- Closes the screwdriver opening over a mains terminal after wiring, against fingers and dust. An electrician pushes it in by thumb and prises it out with a 3 mm blade, a few times in its life.
- Datum: the opening's axis and its seat, which is sunk 0.8 mm below the outer surface and can follow the part's outline.
- Bore: 6.4 mm, ending 2.2 below the seat in a free edge, with open space behind.
- Terminal screw: its head, 8 mm across, tops out 4.7 below the seat when tightened.
- Blade notch: 3.4 wide, from the axis out to 6 mm on one side, 0.7 below the seat.
- The part should stand no more than 0.5 above the outer surface.
- 800,000 a year, four on each meter.

A thumb-fit closure that must stretch past an edge and recover calls for a soft plastic, so it is moulded in LDPE.

The head is a 7.7 disc, 0.9 thick, standing 0.1 proud of the surface. A pointed tab reaches about 0.7 past the disc over the notch, so a blade finds something to lift.

The stem is a 6.1 tube with a 4.2 bore. Being hollow, it can squeeze in while its ring passes the bore. The ring is 6.7 across against 6.4, an interference of 0.15 a side, and peaks 2.6 below the seat, just behind the bore's edge. Both flanks slope, so the plug snaps in and also comes out undamaged. The stem ends at 3.6, which leaves 1.1 to the tightened screw.

Two jaws in the mould form the stem and free the ring.

The part in OpenSCAD (millimetres):

```openscad
// Sealing plug.

$fn = 96;
eps = 0.01;

DRAFT = 0.5;
SLOPE = tan(DRAFT);
PLAY = 0.2;
SHOULDER = 42;
WELL_D = 6.4;
WELL_Z = 39;
PLUG_D = 7.7;
PLUG_T = 0.9;
PLUG_SUNK = 0.8;
PLUG_TIP = 4.7;
PLUG_TIP_R = 0.4;
STEM_L = 3.6;
STEM_BORE = 4.2;
BEAD = 0.15;  // a ring that snaps out behind the well
BEAD_RAMP = 0.4;

stem = WELL_D / 2 - BEAD;
ring = WELL_D / 2 + BEAD;
neck = WELL_Z + PLUG_SUNK - SHOULDER;

// A disc with its top edge rounded.
module disc(r) {
    rotate_extrude()
        polygon(concat(
            [[0, 0], [r, 0]],
            [for (a = [0 : 3.75 : 90])
                [r - PLAY + PLAY * cos(a), PLUG_T - PLAY + PLAY * sin(a)]],
            [[0, PLUG_T]]
        ));
}

// A disc that touches both sides of the tab's right-angled point.
module tab_disc(r) {
    translate([0, -PLUG_TIP + r * sqrt(2), 0])
        disc(r);
}

// A disc with a pointed tab to prise it out by.
module plug_head() {
    disc(PLUG_D / 2);
    hull() {
        tab_disc(PLUG_TIP_R);
        tab_disc(PLUG_TIP / 2 / sqrt(2));
    }
}

module plug_stem() {
    rotate_extrude()
        polygon([
            [stem, eps],
            [STEM_BORE / 2, eps],
            [STEM_BORE / 2, 0],
            [STEM_BORE / 2 + STEM_L * SLOPE, -STEM_L],
            [stem, -STEM_L],
            [ring, neck - BEAD_RAMP],
            [stem, neck + BEAD_RAMP]
        ]);
}

union() {
    plug_stem();
    plug_head();
}
```
